A wheel-hub motor slides as a cartridge into a 70 mm bore. This part is the wall between its winding and its brake, and carries the rotor's rear bearing.

Datum: the stator's rear face, z = 0, positive toward the brake; angles about the shaft.

- Stator: 69.96 mm outside, held by three M3 tie screws on a 60 mm circle at 30°, 150° and 270°. They come from the brake's side.
- Bearing 10 x 19 x 5, flush with z = 0. A spring at the rotor's far end pushes it toward the brake.
- Brake: 52 mm outside, face at z = 7, held by two M3 screws on a 44 mm circle at 0° and 180°; it holds 2 Nm.
- Motor leads pass through at 90°, in a bush of 6.5 mm.
- Sealed, dry, warm. 36 a year.

The shield has to put the rotor on the stator's axis, so outside and bearing seat must be concentric. That makes it a lathe part. In 6061 it also carries heat from winding and brake to the wall of the bore.

It is a 7 mm disc, 69.96 mm across like the stator, so both slide into the same bore. The 19 mm bearing seat is 5 mm deep. Behind it a 2 mm lip with a 16 mm hole stops the outer ring, and the spring at the far end keeps the bearing against this lip. The shaft passes on through the hole to the brake.

The brake screws into two M3 threads; 2 Nm at 22 mm radius is only 45 N on each. Three 3.4 mm holes let the tie screws through to clamp the stack. The lead hole sits at 29.5 mm radius, outside the brake's body and 2 mm inside the rim.

The part in CadQuery (millimetres):

```python
"""Rear shield. Here z runs from brake to stator: the brake's face is at z = 80, and the stator's rear face, the brief's z = 0, at z = 87."""

import cadquery as cq

CLEAR = {3: 3.4, 4: 4.5, 5: 5.5, 6: 6.6, 8: 9, 10: 11}
REAR_Z = 80
STATOR_Z = 87
LEAD_HOLE = ((0, 29.5), 6.5)


def make_rear_shield():
    # Turned disc with its stepped bore
    shield = (
        cq.Workplane("XY", origin=(0, 0, REAR_Z))
        .circle(69.96 / 2)
        .extrude(STATOR_Z - REAR_Z)
        .edges("%CIRCLE")
        .chamfer(0.4)
        .faces(">Z")
        .workplane()
        .cboreHole(16, 19, 5)
        .faces(">Z")
        .edges(cq.selectors.RadiusNthSelector(0))
        .chamfer(0.3)
    )

    # Brake screws, motor ties and lead hole
    return (
        shield
        .faces(">Z").workplane(origin=(0, 0, STATOR_Z))
        .polarArray(44 / 2, 0, 360, 2)
        .hole(3)
        .faces(">Z").workplane(origin=(0, 0, STATOR_Z))
        .polarArray(60 / 2, 30, 360, 3)
        .hole(CLEAR[3])
        .faces(">Z").workplane(origin=(0, 0, STATOR_Z))
        .pushPoints([LEAD_HOLE[0]])
        .hole(LEAD_HOLE[1])
    )


result = make_rear_shield()
```
